At the far end of a belt-driven slide, a housing holds the idler pulley against a belt pull of up to 2,080 N toward the slide's end block; 400 are needed a year, for indoor use. Measured from the pulley's axis, the 20 mm thick end block begins 31 mm away, with a 54 mm round window and M5 threads on a 46 mm square, both centred on the axis, for the M5 x 70 cap screws used at both ends, and the table lies 31 mm below. The pulley, 41 mm across its flanges and 37 mm wide, goes in with its belt round it, and its 58 mm long axle is carried by two 15.98 mm spacers that enter from the sides, with 19 x 1 mm flanges that seat 25 mm from the pulley's middle.

The belt presses this housing onto the end block, so the screws mainly keep it in place. I mill it from 6061-T6, 58 mm long, 62 wide and 58 high. A pocket 39 x 51 mm, open toward the block, leaves 1 mm beside the pulley and 0.5 mm behind its flanges. The pocket's 8.5 mm corners keep 2.2 mm of wall to the screw holes, where sharp corners would leave 0.75 mm. Two lugs, 2 mm long on a 53.75 mm circle, centre the box in the window.

Each side has a recess 20 mm across and 6 mm deep, which takes the spacer's flange and the axle's end below the surface. The 5.5 mm of wall behind it has a 16 H7 bore and, less the 0.5 mm lead-in, bears 1,040 / (16 x 5) = 13 MPa. Both bores are reamed in one pass, so that the axle lies square. Screw heads sink 5.2 mm, which puts 17 mm of thread in the block.

The model, in CadQuery:

```python
"""Idler box."""

import cadquery as cq

LEAD_IN = 0.5
CLEARANCE = {4: 4.5, 5: 5.5}  # ISO 273 medium
WINDOW_D = 54  # clears the belt's corners when it runs against a flange
BOX_SCREWS = 46
BOX_H = 58
IDLER_BOX_L, IDLER_BOX_W, IDLER_REACH = 58, 62, 31
BOX_R, BOX_RIM_R = 2.5, 2  # long edges, and the rim of the outer face
BOX_SCREW_BORE, BOX_SCREW_SINK = 9.5, 5.2
POCKET_W, POCKET_H, POCKET_R, POCKET_BACK = 39, 51, 8.5, 21  # back: its floor behind the pulley's axis
BOX_PILOT_D, BOX_PILOT_L, BOX_PILOT_H = WINDOW_D - 0.25, 2, 26  # two lugs centre the box in the window, which narrows a little as the end block is clamped on the slide's shafts
POCKET_LEAD_IN = 1  # on the lugs, for the pulley
AXLE_RECESS_D, AXLE_RECESS_DEPTH = 20, 6
IDLER_SPACER_BORE = 16


def pulley_box(length, width, reach):
    body = (
        cq.Workplane("YZ", origin=(reach - length, 0, 0))
        .rect(width, BOX_H)
        .extrude(length)
        .edges("|X")
        .fillet(BOX_R)
        .faces("<X")
        .edges()
        .fillet(BOX_RIM_R)
    )
    front = cq.Workplane("YZ", origin=(reach, 0, 0))
    pilot = (
        front.circle(BOX_PILOT_D / 2)
        .extrude(BOX_PILOT_L)
        .intersect(front.rect(width, BOX_PILOT_H).extrude(BOX_PILOT_L))
    )
    pocket = (
        cq.Workplane("YZ", origin=(-POCKET_BACK, 0, 0))
        .rect(POCKET_W, POCKET_H)
        .extrude(POCKET_BACK + reach + BOX_PILOT_L)
        .edges("|X")
        .fillet(POCKET_R)
    )
    body = body.union(pilot).cut(pocket)
    body = body.faces(">X").edges("|Z").chamfer(POCKET_LEAD_IN)
    screws = (
        cq.Workplane(cq.Plane((reach - length, 0, 0), (0, 1, 0), (-1, 0, 0)))
        .rarray(BOX_SCREWS, BOX_SCREWS, 2, 2)
    )
    return (
        body.cut(screws.circle(BOX_SCREW_BORE / 2).extrude(-BOX_SCREW_SINK))
        .cut(screws.circle(CLEARANCE[5] / 2).extrude(-length))
    )


side = IDLER_BOX_W / 2
recess_floor = side - AXLE_RECESS_DEPTH
recess_r = AXLE_RECESS_D / 2
bore_r = IDLER_SPACER_BORE / 2  # H7

axle_hole = (
    cq.Workplane("XY")
    .polyline([
        (0, 0),
        (bore_r, 0),
        (bore_r, recess_floor - LEAD_IN),
        (bore_r + LEAD_IN, recess_floor),
        (recess_r, recess_floor),
        (recess_r, side - LEAD_IN),
        (recess_r + LEAD_IN, side),
        (0, side),
    ])
    .close()
    .revolve(360, (0, 0, 0), (0, 1, 0))
)

result = (
    pulley_box(IDLER_BOX_L, IDLER_BOX_W, IDLER_REACH)
    .cut(axle_hole)
    .cut(axle_hole.mirror("XZ"))
)
```
